Between a press brake's thrust plate and the worm gear motor that drives its crowning screw, this part holds the motor (8 kg, 45 N m at its peak) and takes the screw's outward thrust of about 20 kN. All sizes start from the plate's face and the screw's axis: two thrust bearings 51104, 35 mm outside, and the screw's 8 mm collar between them fill the first 28 mm; the gearbox's side face lies at 41 mm, with a spigot 60 x 3 mm, a hollow shaft 28.8 mm thick that stands out 5 mm, four M6 threads on a 75 mm circle, and feet that stand 1.5 mm proud from 43.5 mm off the axis. The plate is 144 mm wide, reaches from -48 to +73 mm, and has 9 mm holes at ±61 mm, 17 and 57 mm up; 150 a year are wanted.

Everything here lies on one axis, so the housing is a block with stepped bores from both sides, milled from S235 plate to the thrust plate's outline.

From the plate's side comes a seat 36 mm wide and 28 mm deep, exactly the height of bearings and collar. It leaves the bearings' outer washers 0.5 mm all round. They can float, because the gearbox and the plate already centre the screw.

From the other side, a 60 mm seat centres the gearbox, and a 32 mm recess clears its hollow shaft. The floor that remains under the bearing is 6 mm at its thinnest. Even if all the thrust fell there, shear would be 20,000 / (π x 32 x 6) = 33 N/mm².

The gearbox sits on a round pad, 86 mm wide and 2 mm high, so its feet stay 0.5 mm clear. Its M6 screws are sunk 19 mm, below the plate. Four blind M8 threads take the screws that come through the plate.

CAD program (FreeCAD, mm):

```python
"""Thrust housing, drawn at its place in the machine: the thrust plate's face lies at x = -1570, the housing runs from there toward -x, and the screw's axis lies at y = 0, z = 845, with z up."""

import math
import FreeCAD as App
import Part
from FreeCAD import Vector

X = Vector(1, 0, 0)


def about(middle, width):
    return middle - width / 2, middle + width / 2


def polar(radius, degrees):
    return radius * math.cos(math.radians(degrees)), radius * math.sin(math.radians(degrees))


def rounds(starts, way, d, length):
    """Round bosses, or holes, that run from each start along way."""
    return [Part.makeCylinder(d / 2, length, Vector(start), way) for start in starts]


PITCH = {4: 0.7, 5: 0.8, 6: 1, 8: 1.25, 10: 1.5, 12: 1.75, 16: 2, 20: 2.5, 24: 3, 30: 3.5}
CLEAR = {4: 4.5, 5: 5.5, 6: 6.6, 8: 9, 10: 11, 12: 13.5, 16: 17.5, 20: 22, 24: 26, 30: 33}
HEAD = {4: 7, 5: 8.5, 6: 10, 8: 13, 10: 16, 12: 18, 16: 24, 20: 30, 24: 36}


class Screws:
    """A pattern of like screws. at: under their heads; way: where they point; grip: what they pass before their thread; sunk: depth of the counterbore."""

    def __init__(self, d, length, grip, way, at, sunk=0):
        self.d, self.length, self.grip = d, length, grip
        self.way, self.at, self.sunk = way, at, sunk

    def past(self, depth):
        return [Vector(p) + self.way * depth for p in self.at]


def clearance(s):
    holes = rounds(s.at, s.way, CLEAR[s.d], s.grip)
    if s.sunk:
        holes += rounds(s.at, s.way * -1, HEAD[s.d] + 2, s.sunk)
    return holes


def tapped(s):
    return rounds(s.past(s.grip), s.way, s.d, s.length - s.grip + 2 * PITCH[s.d])


LENGTH = 3100  # bend length
BED_TOP = 800
CROWN_TOP = 918
CROWN_AXIS = 845
CROWN_PLATE_X, CROWN_GEAR_X = -LENGTH / 2 - 20, -1645
CROWN_HOUSING_X = CROWN_GEAR_X + 34
CROWN_HOUSING_SCREWS = Screws(8, 35, 20, X * -1, [(-LENGTH / 2, y, z) for y in about(0, 122) for z in (862, 902)])
CROWN_GEAR_SCREWS = Screws(6, 30, 22, X * -1, [(CROWN_HOUSING_X + 22, y, CROWN_AXIS + z) for y, z in (polar(37.5, 45 + 90 * k) for k in range(4))], 19)
THRUST_PLATE_Y, THRUST_PLATE_Z, THRUST_PLATE_R = about(0, 144), (BED_TOP - 3, CROWN_TOP), 6
THRUST_SEAT = (36, 28)  # two thrust bearings 51104 and the screw's collar; the outer washers have 0.5 of room all round
GEAR_PAD, GEAR_SEATS = (86, 2), ((60, 3.5), (32, 7), (24, 15))  # worm box 040: spigot 60, screws on 75

plate_x = CROWN_HOUSING_X + GEAR_PAD[1]
housing = Part.makeBox(
    CROWN_PLATE_X - plate_x,
    THRUST_PLATE_Y[1] - THRUST_PLATE_Y[0],
    THRUST_PLATE_Z[1] - THRUST_PLATE_Z[0],
    Vector(plate_x, THRUST_PLATE_Y[0], THRUST_PLATE_Z[0]),
)
housing = housing.makeFillet(THRUST_PLATE_R, [e for e in housing.Edges if e.BoundBox.XLength > 1])

gear_face = [(CROWN_HOUSING_X, 0, CROWN_AXIS)]
housing = housing.fuse(rounds(gear_face, X, *GEAR_PAD)[0]).removeSplitter()

holes = rounds([(CROWN_PLATE_X, 0, CROWN_AXIS)], X * -1, *THRUST_SEAT)
for d, deep in GEAR_SEATS:
    holes += rounds(gear_face, X, d, deep)
holes += clearance(CROWN_GEAR_SCREWS)
holes += tapped(CROWN_HOUSING_SCREWS)
for hole in holes:
    housing = housing.cut(hole)

result = housing.removeSplitter()
Part.show(result)
```
